- Job: a shelf behind a robot's beam, on which the lower strand of a drag chain lies and rolls.
- Datum: the first of six M6 threads in the beam's rear face. x runs along the beam, y away from it, z up.
- Beam: the threads lie at 300 mm pitch, x = 0 to 1,500. A 2.28 mm sheet of another part lies between beam and tray.
- Chain: 94 mm wide, centred on y = 81. Its fixed bracket stands at z = 30, with M5 holes at x = 111, y = 53 and 109.
- The chain rolls out as far as x = 1,530. Its cables come onto the tray from x = -35.
- Load: about 5 kg of chain and cables, rolling at up to 1.5 m/s.
- Surroundings: oil mist and plastic dust.
- Needed: 150 a year.

The load is small but the shelf is long, so folded sheet does the job: DC01, 2.28 mm thick, laser-cut, folded twice and powder-coated.

The floor runs from x = -35 to 1,535 and so carries the chain to the end of its roll. Toward the beam a 45 mm skirt folds down. The screws pass through it 30 mm below the running surface, which leaves nearly 12 mm of sheet under their holes.

The outer edge folds up into a 20 mm lip. It stiffens the free edge and keeps the chain on the shelf, with 7.7 mm between them.

An M5 thread would get fewer than three turns in this sheet. The chain bracket therefore has plain 5.5 mm holes and lock nuts underneath. The edges round the outline are broken by 0.3 mm, because cables are drawn over them.

The model, in build123d:

```python
"""Traverse tray. The axes point as in the brief, but its datum, the first M6 thread, lies here at x = 1735, y = 254, z = 256.76."""

import math
from collections import defaultdict
from dataclasses import dataclass, replace
from build123d import *

RIGHT, LEFT, BACK, FRONT, UP, DOWN = (Vector(v) for v in ((1, 0, 0), (-1, 0, 0), (0, 1, 0), (0, -1, 0), (0, 0, 1), (0, 0, -1)))
PITCH = {3: 0.5, 4: 0.7, 5: 0.8, 6: 1, 8: 1.25, 10: 1.5, 12: 1.75, 16: 2}
CLEARANCE = {3: 3.4, 4: 4.5, 5: 5.5, 6: 6.6, 8: 9, 10: 11, 12: 13.5, 16: 17.5}
WIDE_CLEARANCE = {5: 5.8, 6: 7}
COUNTERBORE = {4: 8, 5: 9.5, 6: 11, 8: 14.5, 10: 17.5, 12: 20}
SCREW_LENGTHS = (6, 8, 10, 12, 16, 20, 25, 30, 35, 40, 45, 50, 55, 60, 65, 70, 80, 90, 100, 110, 120, 130, 140)
LOCK_NUT = {3: (5.5, 2.4, 4), 4: (7, 3.2, 5), 5: (8, 4.7, 6.2)}  # ISO 10511: flats, hexagon's height, height
TRAY_SHEET = 2.28
FLOOR_SHEET = 4.76
EDGE_BREAK = 0.3  # brushed on, as the tray is too large to tumble
BEAM_WIDTH = 254
BEAM_WALL = 14.29
RAIL_Z = 316.5  # the seats of the carriage's rails on the beam, over this program's origin
TRAY_X, TRAY_LENGTH, TRAY_WIDTH, TRAY_LIP, TRAY_SKIRT = 1700, 1570, 138, 20, 45
CARRIAGE_THICK = 18.5
RISER_HEIGHT = 25


@dataclass(frozen=True)
class Guide:
    """A profile rail and its ball block."""
    size: int
    names: tuple  # of the rail and the block
    rail: tuple  # width, height
    rail_screw: tuple  # thread, counterbore's depth
    block: tuple  # length, width, height over the rail's foot
    block_screw: tuple  # thread, pitch along, pitch across, depth
    grams: tuple  # a metre of rail, a block
    pitch: int = 60  # of the rail's holes


@dataclass(frozen=True)
class Link:
    """A size of drag chain."""
    name: str
    width: float
    height: float
    side: float
    screw: int
    grams: int


GUIDE_35 = Guide(35, ("HGR35", "HGL35HA"), (34, 29), (8, 12), (138.2, 70, 48), (8, 72, 50, 12), (6300, 1520), 80)
WIDE_LINK = Link("Wide", 94, 35, 7, 5, 75)
LINK_PAD = 2
LINK_HOLES = 24
TRAVERSE_CHAIN_Y = 335
TRAVERSE_CHAIN_X = (1870, 590)
CARRIAGE_TOP = RAIL_Z + GUIDE_35.block[2] + CARRIAGE_THICK
TRAVERSE_CHAIN_RADIUS = 63
TRAVERSE_CHAIN_Z = CARRIAGE_TOP + FLOOR_SHEET + RISER_HEIGHT + LINK_PAD + WIDE_LINK.height / 2 - 2 * TRAVERSE_CHAIN_RADIUS
TRAY_Z = TRAVERSE_CHAIN_Z - WIDE_LINK.height / 2 - LINK_PAD


def frame(origin, z, x=None):
    return Plane(origin, x_dir=x, z_dir=z).location


def about(size, middle=0):
    return middle - size / 2, middle + size / 2


def spaced(count, pitch, middle=0):
    return [middle + (k - (count - 1) / 2) * pitch for k in range(count)]


def drill(points, way, d, depth):
    """Holes from points on a face that looks along way."""
    with Locations(*(frame(p, way) for p in points)):
        Cylinder(d / 2, depth, align=(Align.CENTER, Align.CENTER, Align.MAX), mode=Mode.SUBTRACT)


def tap(points, way, m, depth, through=False, pitch=None):
    """A blind thread has three pitches of core hole under it."""
    pitch = pitch or PITCH[m]
    drill(points, way, m, depth)
    if not through:
        drill(points, way, round(m - pitch + 0.01, 1), depth + 3 * pitch)


def outline(plane, corners, holes=()):
    """A sketch through corners (u, v) or (u, v, radius)."""
    with BuildSketch() as sketch:
        for ring, mode in ((corners, Mode.ADD), *((h, Mode.SUBTRACT) for h in holes)):
            flat = [c[:2] for c in ring]
            turning = sum(a[0] * b[1] - a[1] * b[0] for a, b in zip(flat, flat[1:] + flat[:1]))
            Polygon(*(flat if turning > 0 else flat[::-1]), align=None, mode=mode)
            for u, v, radius in (c for c in ring if len(c) > 2):
                fillet(sketch.vertices().sort_by_distance((u, v, 0))[0], radius)
    return plane * sketch.sketch


def prism(plane, corners, amount, mode=Mode.ADD, holes=()):
    extrude(outline(plane, corners, holes), amount, dir=plane.z_dir, mode=mode)


def oblong(u, v, radius=None):
    return [(a, b, radius) if radius else (a, b) for a, b in ((u[0], v[0]), (u[1], v[0]), (u[1], v[1]), (u[0], v[1]))]


def fold(plane, a, b, angle, thick):
    """Bends the sheet on plane along its edge a-b, which has the sheet on its left. Gives the flange's plane: x from b to a, y outward."""
    start, end, z = plane.from_local_coords(a), plane.from_local_coords(b), plane.z_dir
    along = (end - start).normalized()
    axis = Axis(start + z * 2 * thick, -along) if angle > 0 else Axis(start - z * thick, along)
    revolve(Face(Wire.make_polygon([start, end, end + z * thick, start + z * thick])), axis, abs(angle))
    origin = axis.position + (end - axis.position).rotate(Axis((0, 0, 0), axis.direction), abs(angle))
    return Plane(origin, x_dir=-along, z_dir=z.rotate(Axis((0, 0, 0), axis.direction), abs(angle)))


def flange(plane, a, b, angle, thick, height, corner=3):
    """A flange whose height is measured over the outside of its bend."""
    face, width, flat = fold(plane, a, b, angle, thick), math.dist(a, b), height - 2 * thick
    prism(face, [(0, 0), (width, 0), (width, flat, corner), (0, flat, corner)], thick)


def break_rim(part, thick, width, shortest=0):
    """Chamfers a sheet's cut edges on both sides; the corners across its thickness stay."""
    sides = defaultdict(list)
    for face in part.faces() if width else ():
        for edge in face.edges():
            sides[edge].append(face)
    for edge, pair in sides.items():
        start = edge @ 0
        a, b = (face.normal_at(start) for face in pair)
        if abs(a.dot(b)) < 0.01 and abs(edge.length - thick) > 0.001 and edge.length > shortest:
            sweep(Face(Wire.make_polygon([start, start - a * width, start - b * width])), edge, mode=Mode.SUBTRACT)


@dataclass(frozen=True)
class Bolts:
    """A screwed joint: points on its face, and the way that the heads look."""
    m: int
    way: Vector
    points: list
    grip: float
    reach: float  # thread that the screws may use
    sunk: float = 0
    head: str = "Cap"
    wall: float = 0  # tapped right through a wall so thick
    nut: bool = False  # the wall is too thin for a thread, and has a lock nut behind it
    wide: bool = False  # ISO 273 coarse holes, for a long row

    @property
    def length(self):
        if self.nut:
            return min(n for n in SCREW_LENGTHS if n >= self.grip + self.wall + LOCK_NUT[self.m][2] + PITCH[self.m])
        return max(n for n in SCREW_LENGTHS if n <= self.grip - self.sunk + self.reach + 1e-6)

    @property
    def depth(self):
        return self.wall or math.ceil(self.length - self.grip + self.sunk + 2 * PITCH[self.m])

    def lifted(self, distance):
        return [Vector(p) + self.way * distance for p in self.points]

    def over(self, layer):
        return replace(self, points=self.lifted(-layer), grip=self.grip + layer)

    def at(self, *places):
        way = (places[0] * Pos(self.way)).position - places[0].position
        return replace(self, way=way, points=[(place * Pos(p)).position for place in places for p in self.points])

    def clear(self):
        drill(self.lifted(self.grip), self.way, (WIDE_CLEARANCE if self.wide else CLEARANCE)[self.m], self.grip)
        if self.sunk:
            drill(self.lifted(self.grip), self.way, COUNTERBORE[self.m], self.sunk)

    def tap(self):
        if self.nut:
            drill(self.points, self.way, CLEARANCE[self.m], self.wall)
        else:
            tap(self.points, self.way, self.m, self.depth, through=bool(self.wall))

    def threads(self):
        return [{"male": False, "d": self.m, "pitch": PITCH[self.m], "from": a, "to": b} for a, b in zip(self.lifted(0), self.lifted(-self.depth))]


def link_bolts(link, end, reach=8, wall=0, extra=0, nut=False):
    """end: -1 for the bracket with pins, 1 for the one with holes."""
    points = [(end * LINK_HOLES, y, -link.height / 2 - LINK_PAD - extra) for y in about(link.width - 38)]
    return Bolts(link.screw, UP, points, LINK_PAD + 2 + extra, reach, head="Button", wall=wall, nut=nut)


def tray_link_bolts(link):
    return link_bolts(link, -1, wall=TRAY_SHEET, nut=True)


TRAVERSE_CHAIN_START = Pos(TRAVERSE_CHAIN_X[0], TRAVERSE_CHAIN_Y, TRAVERSE_CHAIN_Z)
TRAY_BOLTS = Bolts(6, BACK, [(x, BEAM_WIDTH, TRAY_Z - 30) for x in spaced(6, 300, TRAY_X + TRAY_LENGTH / 2)], 2 * TRAY_SHEET, 12, wall=BEAM_WALL)
edge_break = EDGE_BREAK

t, (left, right) = TRAY_SHEET, (TRAY_X, TRAY_X + TRAY_LENGTH)
near, far, floor = BEAM_WIDTH + 3 * t, BEAM_WIDTH + TRAY_WIDTH - 2 * t, Plane.XY.offset(TRAY_Z - t)
with BuildPart() as part:
    prism(floor, oblong((left, right), (near, far)), t)
    flange(floor, (left, near), (right, near), -90, t, TRAY_SKIRT)
    flange(floor, (right, far), (left, far), 90, t, TRAY_LIP)
    break_rim(part, t, edge_break)
    TRAY_BOLTS.clear()
    tray_link_bolts(WIDE_LINK).at(TRAVERSE_CHAIN_START).tap()

result = part.part
```
